Carries the upright motor that drives a sliding beam through pinion and rack.

Datum: x from the face of the plate it is fixed to, y from the carriage's middle, z = 0 at the motor's mounting plane; mm.

1. The fixing plate is 12 thick, with holes for M5 at y -50, 14 and 78, z -5.
2. The pinion, 30 across, hangs through on an axis at x 47, y 0. It can swing 3 away from the rack. The rack's top is at z -17.
3. The motor's swinging seat needs M6 threads at (33, -45), (33, 42) and (62, 41). Its spring holder needs M4 at (24, 60) and (24, 80).
4. The beam's guide rod passes below with its top at z -12. Rollers leave y -143 to 102 free; the rear wall is at x 113.
5. Motor 1.4 kg. Rack forces: 400 N peak along y and 150 N across, 23 below the plane.
6. 800 a year.

Only 12 mm lie between the mounting plane and the moving guide rod. A 10 mm plate leaves 2 clear, and still gives M6 threads ten millimetres of aluminium.

It measures 91 x 160, enough to carry the seat's three threads and the spring holder's two. It ends at y 94, 8 short of the rollers. I cut it by laser from 6061-T6 and tap it on the mill.

The edge toward the fixing plate is milled square after cutting. That edge decides whether the pinion stands parallel to the rack's teeth, and a laser edge would not be true enough. Three M5 threads run 15 deep into it, with 2.5 of metal above and below.

The pinion passes through a 38 hole. Its tip radius of 15 plus 3 of swing needs 18, and the hole gives 19. The outer corners have a 4 mm radius.

CAD program (CadQuery, mm):

```python
"""Motor shelf. Its milled edge butts on the fixing plate (the upright), and holds the pinion square to the rack.

The brief's datum lies at x 149, y 0, z 163 here; the axes point the same way.
"""

from math import radians, tan
import cadquery as cq

PITCH = {3: 0.5, 4: 0.7, 5: 0.8, 6: 1, 8: 1.25}
DRILL_POINT = 118
ROLLER_W = 16
ROLLER_GAP = 4
ROLLER_STAND = ROLLER_GAP + ROLLER_W / 2
MODULE = 1
RACK_SIDE = 12
RACK_BACK = RACK_SIDE - MODULE  # pitch line to back
PINION_TEETH = 28
PINION_R = MODULE * PINION_TEETH / 2
RACK_DROP = 17  # from the face that carries a drive down to the top of its rack
SEAT_PIVOT = (-45, PINION_R)
SEAT_GUIDES = [(42, PINION_R), (41, -15)]
LUG_X = 70
ANCHOR_Y = 23
ANCHOR_SCREWS = 10
PINION_WAY = 38
BASE_T = 10
SHELF_END, SHELF_Y, SHELF_SCREW_Y = 240, (-66, 94), (-50, 14, 78)
BEAM_X = 173
BEAM_Z = 96
BEAM_ROD_X = -12
BEAM_ROD_Z = 50
REBATE_X = -2
BEAM_PITCH_X = REBATE_X + RACK_BACK
UPRIGHT_FACE = BEAM_X + BEAM_ROD_X - ROLLER_STAND
SHELF_Z = BEAM_Z + BEAM_ROD_Z + RACK_DROP


def tapped_blind(size, depth):
    """A blind tapped hole with its drill point, as a solid that runs from the origin along +x."""
    core = round(size - PITCH[size], 1)
    drilled = depth + 3 * PITCH[size]
    tip = core / 2 / tan(radians(DRILL_POINT / 2))
    return (
        cq.Workplane("XY")
        .polyline([
            (0, 0),
            (0, size / 2),
            (depth, size / 2),
            (depth, core / 2),
            (drilled, core / 2),
            (drilled + tip, 0),
        ])
        .close()
        .revolve(360, (0, 0, 0), (1, 0, 0))
    )


CROSS_DRIVE = cq.Plane(
    origin=(BEAM_X + BEAM_PITCH_X + PINION_R, 0, SHELF_Z), xDir=(0, 1, 0), normal=(0, 0, 1)
)

shelf = (
    cq.Workplane("XY", origin=(UPRIGHT_FACE, SHELF_Y[0], SHELF_Z - BASE_T))
    .box(SHELF_END - UPRIGHT_FACE, SHELF_Y[1] - SHELF_Y[0], BASE_T, centered=False)
    .edges("|Z and >X")
    .fillet(4)
)

# The pinion's way, and the tapped holes for the seat's three shoulder screws and for its spring anchor
shelf = (
    shelf.copyWorkplane(cq.Workplane(CROSS_DRIVE))
    .pushPoints([(0, 0)])
    .hole(PINION_WAY)
    .pushPoints([SEAT_PIVOT, *SEAT_GUIDES])
    .hole(6)
    .pushPoints([(LUG_X - ANCHOR_SCREWS, ANCHOR_Y), (LUG_X + ANCHOR_SCREWS, ANCHOR_Y)])
    .hole(4)
)

# Tapped holes in the milled edge
edge_hole = tapped_blind(5, 15)
for y in SHELF_SCREW_Y:
    shelf = shelf.cut(edge_hole.translate((UPRIGHT_FACE, y, SHELF_Z - BASE_T / 2)))

result = shelf
```
